At the top of a forklift's fixed mast, one roller on each side guides the moving stage. The rolled upright ends below it, because its flanges would be in the roller's way. This part carries the roller.

From the middle of the upright's top end:
- The upright's web is 19.05 mm thick and 165.1 mm wide.
- The roller's pivot has a 39.8 mm spigot. Its axis is 67 mm up and 21 mm forward. The roller, 126.4 mm in diameter, stands inboard.
- At full lift it pushes fore and aft with 22 kN, 27 mm inboard of the web's middle.
- A moving crosshead passes 3 mm inboard of the web and 3 mm behind it.
- The bare stage, about 300 kg, hangs from the two parts for painting, before the rollers go on.
- 300 a year.

The simplest carrier is the web itself, carried on upward without its flanges. So this is a plate of the web's own thickness and width, 19.05 x 165.1 mm, butt-welded to the upright's end. Its faces and edges stay flush with the upright, which keeps both 3 mm gaps to the crosshead.

It is plasma-cut from S355. The 40 mm pivot hole is then drilled in a jig, since it sets the roller's line.

The 22 kN acts 67 mm above the weld and bends the plate in its strong direction: 22,000 x 67 / 86,500 mm³ = 17 MPa. The roller's offset also twists it with about 590 N m, which adds some 30 MPa of shear. Both are low.

The plate is 153 mm high. That leaves room for a 20 mm lifting eye above the pivot. The roller covers the eye later, so it serves only the bare stage.

The model, in CadQuery:

```python
"""Outer head plate. z is the height above the floor, so the upright's top end lies at z = 3275; y runs forward from the middle of its web."""

import cadquery as cq

T19 = 19.05
RAIL = (165.1, 50.8, 19.05)
STAGGER = 21
RAIL_HEAD = 3275
STUB_HOLE = 40
HEAD_ROLLER_Z = 3342
PLATE_TOP = 3428

plate = (
    cq.Workplane("YZ")
    .center(0, (RAIL_HEAD + PLATE_TOP) / 2)
    .rect(RAIL[0], PLATE_TOP - RAIL_HEAD)
    .extrude(T19)
)
stub_hole = cq.Workplane("YZ").center(STAGGER, HEAD_ROLLER_Z).circle(STUB_HOLE / 2).extrude(T19)
eye = cq.Workplane("YZ").center(32, 3398).circle(20 / 2).extrude(T19)  # lifting eye

result = plate.cut(stub_hole).cut(eye)
```
